- Purpose: to hold the round cover on the end of a robot joint, tight against dust and splashes (IP54), yet easy to open for service.
- Datum: the housing's end face, Ø116 outside and Ø98 inside, with M3 threads on a 107 mm circle at 60°, 180° and 300°.
- The cover's rim is Ø101.6 and 1.5 mm thick. It lies on an O-ring of 1 mm cord, which should be squeezed to 0.8 mm.
- Inside the rim the cover rises to z 5, with a diameter of 95.7.
- People work beside the arm, so nothing sharp may stand out.
- 450 a year.

The squeeze on the O-ring should not depend on how hard someone turns three small screws. So the ring seats metal to metal on the housing, and a rebate 2.3 mm deep sets the height: 0.8 for the cord and 1.5 for the rim. Its lip reaches 2.8 mm over the rim and presses it down evenly.

The screws lie outside the O-ring, so their holes need no seals of their own. They are countersunk, and the ring is 5 mm high, which makes screws, ring and cover one smooth face. Outside it follows the housing's Ø116, with a 0.6 mm chamfer for hands.

All of this is one simple profile, so it is turned from 6061 and then drilled. Paint protects it.

The model, in OpenSCAD:

```openscad
// Large cap ring.

$fn = 96;

barrel = 116;
ring = 5;
ring_bore = 96;
cover_rim = 101.6;
cap_circle = 107;
cap_screw = 3;

sink = 0.2;
cap_angles = [60, 180, 300];
cover = 1.5;
cap_gland = 0.8;
clearance = 3.4;  // for an M3 screw
eps = 0.01;

// A screw's clearance hole down from z = 0, countersunk for ISO 10642.
module clear_sunk(m, d, depth) {
    head = 2.24 * m + 2 * sink;
    cone = (head - d) / 2;
    translate([0, 0, -depth])
        cylinder(d = d, h = depth);
    translate([0, 0, -cone])
        cylinder(r1 = d / 2, r2 = head / 2 + eps, h = cone + eps);
}

// The ring seats on the housing and presses the cover's rim onto its O-ring; its screws lie outside the seal.
module cap_ring_profile() {
    rebate = cover_rim / 2 + 0.1;
    chamfer = ring / 5 - 0.4;
    polygon([
        [rebate, 0],
        [barrel / 2, 0],
        [barrel / 2, ring - chamfer],
        [barrel / 2 - chamfer, ring],
        [ring_bore / 2, ring],
        [ring_bore / 2, cap_gland + cover],
        [rebate, cap_gland + cover]
    ]);
}

module cap_ring_holes() {
    for (a = cap_angles)
        rotate([0, 0, a])
            translate([cap_circle / 2, 0, ring])
                clear_sunk(cap_screw, clearance, ring + 0.5);
}

difference() {
    rotate_extrude($fn = 360)
        cap_ring_profile();
    cap_ring_holes();
}
```
